A cryopump's case needs a closed end that carries its cold head, its ports and its lifting points. Positions are x, y in mm from the centre, seen from outside.

- Shell: 304L, rolled, 375 mm outside, 369 mm inside, unmachined.
- Centre: a neck pipe of 101.6 mm outside, unmachined. A cold cylinder of 89 mm passes through it and needs 3 mm of clearance all round.
- Port tubes that open into the vacuum: 13.9 mm at (−127, −85), 17.9 at (128, −10), 19.9 at (−116, −18), 17.9 at (0, −135).
- Four threaded bosses with 17.9 mm spigots, 6 mm long, on a 170 mm radius at 45, 135, 225 and 315 degrees. Their threads are open to the air.
- All joints are permanent and vacuum tight.
- Load: 1 bar from outside, 11 kN in all.
- Mass: 10 kg at most. Quantity: 300 a year.

Thickness comes first. A solid plate on its rim would see 1.24 × 0.101 × (184.5/t)² MPa, which is 43 MPa at 10 mm. The centre hole roughly doubles that, to some 85 MPa, against 170 MPa yield for 304L. At 5 mm it would yield; at 20 mm it would weigh over 16 kg. So it is 10 mm, about 8 kg.

The disc is turned on a vertical lathe, and the port holes are drilled square to its flat face. A 368 mm spigot enters the shell with 1 mm of play, the welding fixture centres the two, and the shell's end lands on a 382 mm rim.

The neck sits in a 102.6 mm socket, 6 mm deep, over a 96 mm bore that clears the cold cylinder by 3.5 mm. Boss sockets are blind, 6.2 mm deep: the 3.8 mm left under them keeps the threads out of the vacuum.

The model, in build123d:

```python
"""End plate."""

from math import cos, radians, sin
from build123d import *

def polar(radius, angle):
    return radius * cos(radians(angle)), radius * sin(radians(angle))


def circle(radius, angles):
    return [polar(radius, a) for a in angles]


def steps(z, *lands):
    """Outline [(r, z), ...] of a round piece that starts at z; each land is (diameter, z of its end)."""
    outline = []
    for d, end in lands:
        outline += [(d / 2, z), (d / 2, end)]
        z = end
    return outline


DIAGONAL = range(45, 360, 90)
EDGE = 0.3  # break on machined edges that a hand meets; milled edges are drawn without it
SHELL_D = 375
SHELL_T = 3
END_T = 10
END_D = 382
END_ROUND = 3
NECK_D = 101.6
NECK_SOCKET = 6
WELD_PLAY = 1  # on the diameter: rolled shell and pipe go in unmachined, centred by the welding fixture
END_OUT = steps(0, (SHELL_D - 2 * SHELL_T - WELD_PLAY, 2), (END_D, END_T))
END_IN = steps(0, (96, END_T - NECK_SOCKET), (NECK_D + WELD_PLAY, END_T))
BOSS_SOCKET = (18, 6.2)
BOSSES = circle(170, DIAGONAL)
RELIEF_AT, ROUGH_AT, PURGE_AT, SENSOR_AT = (-127, -85), (128, -10), (-116, -18), (0, -135)
END_HOLES = [(RELIEF_AT, 14), (ROUGH_AT, 18), (PURGE_AT, 20), (SENSOR_AT, 18)]
HIGH = (Align.CENTER, Align.CENTER, Align.MAX)


def turned(outside, inside=None):
    for outline, mode in ((outside, Mode.ADD), (inside, Mode.SUBTRACT)):
        if outline:
            with BuildSketch(Plane.XZ) as half:
                Polygon((0, outline[0][1]), *outline, (0, outline[-1][1]), align=None)
            revolve(half.sketch, Axis.Z, mode=mode)


def holes(face, places, d, depth):
    with Locations(face), Locations(*places):
        Cylinder(d / 2, depth, align=HIGH, mode=Mode.SUBTRACT)


def above(z):
    return Plane.XY.offset(z)


def top_rim(part):
    return part.edges().filter_by(GeomType.CIRCLE).group_by(Axis.Z)[-1].sort_by(SortBy.RADIUS)[-1]


with BuildPart() as plate:
    turned(END_OUT, END_IN)
    chamfer(plate.edges().filter_by(GeomType.CIRCLE).group_by(SortBy.RADIUS)[-1].sort_by(Axis.Z)[0], EDGE)
    fillet(top_rim(plate), END_ROUND)
    for place, d in END_HOLES:
        holes(above(END_T), [place], d, END_T)
    holes(above(END_T), BOSSES, *BOSS_SOCKET)

result = plate.part
```
